A conveyor roller is lowered between fixed rails with this shaft pushed in flush; a spring then sends it out into the rail's closed hexagonal hole, made for 11.1 mm across flats and 12 mm over corners. It slides in a standing bush, 18 mm long with a hexagon of 11.25 mm, and from the bush's outer face the rail is 0 to 5 mm away, a 10 mm ball begins 55.5 mm in, the spring (9 mm outside, 7.2 mm inside, 49 mm free, 0.87 N/mm) rests on that ball at 57 mm, and the space round the shaft is 22 mm wide to 38 mm in. The shaft must reach 8 to 20 mm past the rail's inner face, carry 300 N across it, need no more than 40 N of push and keep blows on its tip off the ball, at -10 to 40 °C and 20,000 a year.

The rail's hole fixes the section, so I start from drawn 7/16 in hexagon bar, whose flats need no milling. Corners, tail and groove are turned, which suits free-cutting steel. With the rail 5 mm off, 300 × 5 = 1,500 N mm on about 148 mm³ gives 10 MPa, so it needs no hardening.

The shaft stands 15 mm out of the bush and so reaches 10 to 15 mm past the rail's face. An E-clip in an 8 mm groove stops it at the bush's inner end, where the 300 N no longer bends it.

The hexagon ends 21 mm in, as the spring's seat. The spring is then 36 mm long and pushes with 13 × 0.87 = 11 N, or 26 N after 17 mm of stroke.

A 6.5 mm tail guides the spring. It ends 17 mm short of the ball, so the tip is 2 mm inside the bush before they touch, and a blow lands on the bush. Blackening adds almost no thickness to the sliding flats.

The part in OpenSCAD (millimetres):

```openscad
// Sliding shaft. Its tail guides the spring, and meets the ball only when the tip is sunk in the bush, which so takes any blow.
// z points into the roller, and z = 0 lies 5 mm in from the bush's outer face.

$fn = 96;
eps = 0.01;

CHAMFER = 0.5;
IDLE_BEARING_WIDTH = 10;  // double-row angular ball bearing 3903-2RS C3: two rows take the stub shaft's moment
// DIN 6799
SHAFT_CLIP_GROOVE = 8;
SHAFT_CLIP_D = 16;
SHAFT_CLIP_T = 1;
SHAFT_CLIP_SLOT = 1.05;
BEARING_AT = 1;
SHAFT_D = 12;
HEX_AF = 11.1;
SLIDE_OUT = 15;
TIP_CHAMFER = 0.8;
BOSS_OUT = 5;
HEX_ROUND = 0.5;
BUSH_FLANGE_T = 2;
LAND = 2;
TAIL_D = 6.5;
TAIL_L = 17.5;
SLIDE_TIP_AT = -BOSS_OUT - SLIDE_OUT;
BUSH_FLANGE_AT = BEARING_AT + IDLE_BEARING_WIDTH;
CLIP_AT = BUSH_FLANGE_AT + BUSH_FLANGE_T;
SPRING_AT = CLIP_AT + SHAFT_CLIP_T + LAND;

module annulus(d, bore) {
    difference() {
        circle(d = d);
        circle(d = bore);
    }
}

module hexagon(across, corner = HEX_ROUND) {
    offset(r = corner)
        offset(delta = -corner)
            circle(r = across / 2 / cos(30), $fn = 6);
}

// All that lies outside the drawn bar's hexagon; taken off the turned shape, it leaves the bar's flats.
module flats(across) {
    difference() {
        circle(r = SHAFT_D);
        hexagon(across);
    }
}

r = SHAFT_D / 2;
tail = TAIL_D / 2;
end = SPRING_AT + TAIL_L;

difference() {
    rotate_extrude()
        polygon([
            [0, SLIDE_TIP_AT], [r - TIP_CHAMFER, SLIDE_TIP_AT], [r, SLIDE_TIP_AT + TIP_CHAMFER], [r, SPRING_AT],
            [tail, SPRING_AT], [tail, end - CHAMFER], [tail - CHAMFER, end], [0, end]
        ]);

    translate([0, 0, SPRING_AT - LAND - SHAFT_CLIP_SLOT])
        linear_extrude(SHAFT_CLIP_SLOT)
            annulus(SHAFT_CLIP_D, SHAFT_CLIP_GROOVE);

    translate([0, 0, SLIDE_TIP_AT - eps])
        linear_extrude(SPRING_AT - SLIDE_TIP_AT + 2 * eps)
            flats(HEX_AF);
}
```
